Vent air rising from a waste carboy's cap has to turn 90° into a filter at the side. Your part makes that turn.

Datum is its lower mouth, on the vertical axis. From below, a PP nipple with a 1/4-18 NPT male thread enters 7.2 mm, or 8.6 mm when the outlet is aimed by a further turn. The filter has a 1/4-18 NPT female thread on a horizontal axis. Up to 9 mm above the datum, stay within 10.2 mm of the vertical axis so that the cap can pass. Neighbouring nut heads rise 4 mm above the datum, 19 mm from the axis, and the outlet must swing over them.

The filter weighs 10 N, and a hand may push the outlet inward with 100 N. Expect solvent vapour, 5 to 50 °C and 5 L/min of air. We build 2,000 a year.

Matching the nipple's PP keeps the taper joint's fit as the temperature changes.

The part is moulded upright: an unscrewing core forms the collar's thread and the riser, and a plain pin forms the outlet. Both bores must therefore be straight and drafted. The riser is 9.5 mm with a domed end; the outlet opens from 8 to 8.4 mm and meets it at the corner.

The collar's thread is 10.5 mm deep, beyond the nipple's 8.6. At 19.3 mm across, the collar keeps 2.8 mm of wall outside the thread and stays inside the 10.2 mm radius.

The arm's axis is 23.5 mm up, so its underside passes 11.9 mm above the nut heads. The filter's thread is 12 mm long and ends 25 mm out.

The 15.2 mm body leaves about 2.8 mm round the riser. Just above the collar the 100 N push gives 100 × 10.5 / 288 mm³ = 3.6 MPa.

CAD program (FreeCAD, mm):

```python
"""Elbow. The axes cross at the origin; the collar points down, the filter's thread along +X."""

import math

import FreeCAD as App
import Part
from FreeCAD import Vector

DRAFT = math.tan(math.radians(0.5))
VENT_D, VENT_HAND_TIGHT, VENT_TAPER = 13.62, 5.8, 1 / 16
NPT_CHAMFER = 0.8
VENT_BORE = 8
RISER_BORE = 9.5
DOME_Z = 0.7
ELBOW_D, ELBOW_RISE, ELBOW_ARM, ELBOW_REACH = 15.2, 23.5, 13, 25
HEEL_ROUND, CROOK_ROUND, SHOULDER_ROUND = 2.5, 1, 0.4
ELBOW_FLATS = 15  # narrow side lands on which the heel's blend ends
COLLAR_D, COLLAR_H, COLLAR_ROUND = 19.3, 13, 1
COLLAR_DEPTH, COLLAR_LEAD = 10.5, 0.5
TOL = 1e-3
X, Y, Z = Vector(1, 0, 0), Vector(0, 1, 0), Vector(0, 0, 1)


def male_r(length):
    """Radius of a male pipe thread, so far from its end."""
    return (VENT_D + (length - VENT_HAND_TIGHT) * VENT_TAPER) / 2


def female_r(depth):
    """Radius of a female pipe thread, so far in from its mouth."""
    return (VENT_D - depth * VENT_TAPER) / 2


def collar_bore():
    """The elbow's female thread and the domed passage above it"""
    r, seat = RISER_BORE / 2, COLLAR_DEPTH - ELBOW_RISE
    neck = seat + female_r(COLLAR_DEPTH) - r
    outline = Part.makePolygon([
        Vector(0, 0, DOME_Z + r),
        Vector(0, 0, -ELBOW_RISE),
        Vector(VENT_D / 2 + COLLAR_LEAD, 0, -ELBOW_RISE),
        Vector(female_r(COLLAR_LEAD), 0, COLLAR_LEAD - ELBOW_RISE),
        Vector(female_r(COLLAR_DEPTH), 0, seat),
        Vector(r + (DOME_Z - neck) * DRAFT, 0, neck),
        Vector(r, 0, DOME_Z),
    ])
    a = r * math.sqrt(0.5)
    dome = Part.Arc(Vector(r, 0, DOME_Z), Vector(a, 0, DOME_Z + a), Vector(0, 0, DOME_Z + r))
    profile = Part.Face(Part.Wire(outline.Edges + [dome.toShape()]))
    return profile.revolve(Vector(0, 0, 0), Z, 360)


def outlet_bore():
    """The passage through the elbow's arm"""
    return Part.makeCone(VENT_BORE / 2, VENT_BORE / 2 + ELBOW_REACH * DRAFT, ELBOW_REACH, Vector(0, 0, 0), X)


def elbow_section():
    """The elbow's round section with its two flats, in XY"""
    r, y = ELBOW_D / 2, ELBOW_FLATS / 2
    x = math.sqrt(r ** 2 - y ** 2)
    return Part.Face(Part.Wire([
        Part.Arc(Vector(x, -y, 0), Vector(r, 0, 0), Vector(x, y, 0)).toShape(),
        Part.LineSegment(Vector(x, y, 0), Vector(-x, y, 0)).toShape(),
        Part.Arc(Vector(-x, y, 0), Vector(-r, 0, 0), Vector(-x, -y, 0)).toShape(),
        Part.LineSegment(Vector(-x, -y, 0), Vector(x, -y, 0)).toShape(),
    ]))


def mitre_edges(shape, side):
    """Edges centred on the mitre plane, above (1) or below (-1) the arm's axis"""
    centres = [(e, e.CenterOfMass) for e in shape.Edges]
    return [e for e, c in centres if abs(c.x + c.z) < TOL and c.z * side > TOL]


def edges_at_x(shape, x):
    """Edges whose ends all lie at x"""
    return [e for e in shape.Edges if all(abs(v.X - x) < TOL for v in e.Vertexes)]


bores = [collar_bore(), outlet_bore()]

# riser and arm, mitred where their axes cross
section = elbow_section()
riser = section.translated(Vector(0, 0, -ELBOW_RISE)).extrude(Z * (ELBOW_RISE + ELBOW_D))
arm = section.rotated(Vector(0, 0, 0), Y, 90).translated(Vector(-ELBOW_D, 0, 0)).extrude(X * (ELBOW_D + ELBOW_ARM))
size = 4 * ELBOW_REACH
below = Part.makeBox(size, size, size, Vector(-size / 2, -size / 2, -size)).rotated(Vector(0, 0, 0), Y, 45)
elbow = riser.common(below).fuse(arm.cut(below)).removeSplitter()

elbow = elbow.makeFillet(HEEL_ROUND, mitre_edges(elbow, 1))
elbow = elbow.makeFillet(CROOK_ROUND, mitre_edges(elbow, -1))
elbow = elbow.makeFillet(SHOULDER_ROUND, edges_at_x(elbow, ELBOW_ARM))

# collar
collar = Part.makeCylinder(COLLAR_D / 2, COLLAR_H, Vector(0, 0, -ELBOW_RISE))
elbow = elbow.fuse(collar).removeSplitter()
rims = [e for e in elbow.Edges if isinstance(e.Curve, Part.Circle) and abs(e.Curve.Radius - COLLAR_D / 2) < TOL]
elbow = elbow.makeFillet(COLLAR_ROUND, rims)
collar_top = COLLAR_H - ELBOW_RISE
shoulder = [
    e for e in elbow.Edges
    if all(abs(v.Z - collar_top) < TOL and math.hypot(v.X, v.Y) < ELBOW_D / 2 + TOL for v in e.Vertexes)
]
elbow = elbow.makeFillet(SHOULDER_ROUND, shoulder)

# male thread
thread_h = ELBOW_REACH - ELBOW_ARM
thread = Part.makeCone(male_r(thread_h), male_r(0), thread_h, Vector(ELBOW_ARM, 0, 0), X)
elbow = elbow.fuse(thread).removeSplitter()
elbow = elbow.makeChamfer(NPT_CHAMFER, edges_at_x(elbow, ELBOW_REACH))

for bore in bores:
    elbow = elbow.cut(bore)

result = elbow.removeSplitter()
Part.show(result)
```
